- Two of these close round the ends of two vertical shafts and join them rigidly. Heights count from the middle of the 4 mm gap between the shafts.
- Upper shaft: the motor's, 14 mm, ending at +2 mm. Its key is 5 mm wide and 16 mm long, centred at +13 mm, and reaches 9 mm from the axis.
- Lower shaft: the pump's, 12 mm, ending at -2 mm. A loose pin, 5 x 20 mm, passes through it at -12 mm and must be kept in.
- The coupling sets the pump shaft's height to about 0.1 mm without a gauge.
- 1.8 N m, 200 N pulling the pump shaft down, up to 3,450 rpm.
- Free room: 70 mm in diameter, from -29 to +29 mm.
- Comes off sideways with hand tools, with both shafts in place.
- Dry, above a coolant tank. 20,000 a year.

Removal from the side calls for a split coupling. Both halves are the same casting turned by 180°, so one pattern serves and their weights balance. Iron suits the thick barrel with two ears, and sand casting leaves only the split face, seats and holes to cut.

Each half is 48 mm long and holds 22 mm of either shaft. The split face is cut back 0.5 mm, so a 1 mm gap remains and the screws press on the shafts, not on iron.

Each half has two M6 threads and two counterbored holes in its 9.5 mm ears. At 5 N m a screw pulls about 5 / (0.2 x 0.006) = 4,200 N. Two of them grip the 12 mm shaft with 8,400 N x 0.15 x 12 mm = 15 N m, against 1.8 N m.

Height comes from two pockets. The keyway is 16.1 mm long, 0.1 mm more than the key. The pin's hole is 5.1 mm and blind, 10.5 mm deep from the axis, so the closed halves trap the pin.

The model, in OpenSCAD:

```openscad
// Coupling half.

$fn = 96;

CLEAR = 6.6;  // M6
SAND_STOCK = 2;
SHAFT_D = 12;
COUPLING_D = 30;
COUPLING_H = 48;
COUPLING_W = 38;
EAR_T = 10;
SPLIT = 1;
SHAFT_GAP = 4;
CLAMP_X = 12.5;
CLAMP_Z = 15;
SEAT_BLEND = 4.76;
COUNTERBORE = 11.1;
PIN_D = 5;
PIN_L = 20;
PIN_DROP = 12;
KEY = 5;  // key DIN 6885
KEY_L = 16;
KEY_DEPTH = 3;
KEY_RISE = 13;
KEY_PLAY = 0.1;  // the key's ends and the cross pin set the pump shaft's height
STUB_D = 14;
EAR_FILLET = 3;
CORNER_R = 4;
DRAFT = 1.5;

// The split face is up, and the shafts run along y.
module coupling_casting() {
    intersection() {
        rotate([90, 0, 0])
            linear_extrude(COUPLING_H + 2, center = true)
                offset(r = -EAR_FILLET) offset(delta = EAR_FILLET) {
                    circle(d = COUPLING_D);
                    square([COUPLING_W + 2, 2 * EAR_T], center = true);
                }
        drafted_outline();
    }
}

module drafted_outline() {
    hull()
        for (x = [-1, 1], y = [-1, 1])
            translate([x * (COUPLING_W / 2 - CORNER_R), y * (COUPLING_H / 2 - CORNER_R), SAND_STOCK - SPLIT - COUPLING_D])
                cylinder(h = COUPLING_D, r1 = CORNER_R - COUPLING_D * tan(DRAFT), r2 = CORNER_R);
}

// for the motor's shaft
module seat() {
    translate([0, SHAFT_GAP / 2 - SEAT_BLEND, 0])
        rotate([-90, 0, 0])
            rotate_extrude()
                intersection() {
                    offset(r = SEAT_BLEND) offset(delta = -SEAT_BLEND)
                        translate([-STUB_D / 2, 0]) square([STUB_D, COUPLING_H]);
                    square([STUB_D, COUPLING_H]);
                }
}

module key_slot() {
    depth = STUB_D / 2 + KEY - KEY_DEPTH + 0.3;
    hull()
        for (s = [-1, 1])
            translate([0, KEY_RISE + s * (KEY_L + KEY_PLAY - KEY) / 2, -depth])
                cylinder(h = depth, d = KEY);
}

difference() {
    coupling_casting();

    // split face
    translate([-COUPLING_W, -COUPLING_H, -SPLIT / 2])
        cube([2 * COUPLING_W, 2 * COUPLING_H, COUPLING_D]);

    rotate([90, 0, 0])
        cylinder(h = 2 * COUPLING_H, d = SHAFT_D, center = true);
    seat();
    key_slot();

    // cross pin
    translate([0, -PIN_DROP, -(PIN_L / 2 + 0.5)])
        cylinder(h = PIN_L / 2 + 0.5, r = PIN_D / 2 + 0.05);

    for (y = [-CLAMP_Z, CLAMP_Z]) {
        translate([-CLAMP_X, y, -COUPLING_D / 2])
            cylinder(h = COUPLING_D / 2, d = 6);  // M6
        translate([CLAMP_X, y, -COUPLING_D / 2]) {
            cylinder(h = COUPLING_D / 2, d = CLEAR);
            cylinder(h = COUPLING_D / 2 - EAR_T, d = COUNTERBORE);
        }
    }
}
```
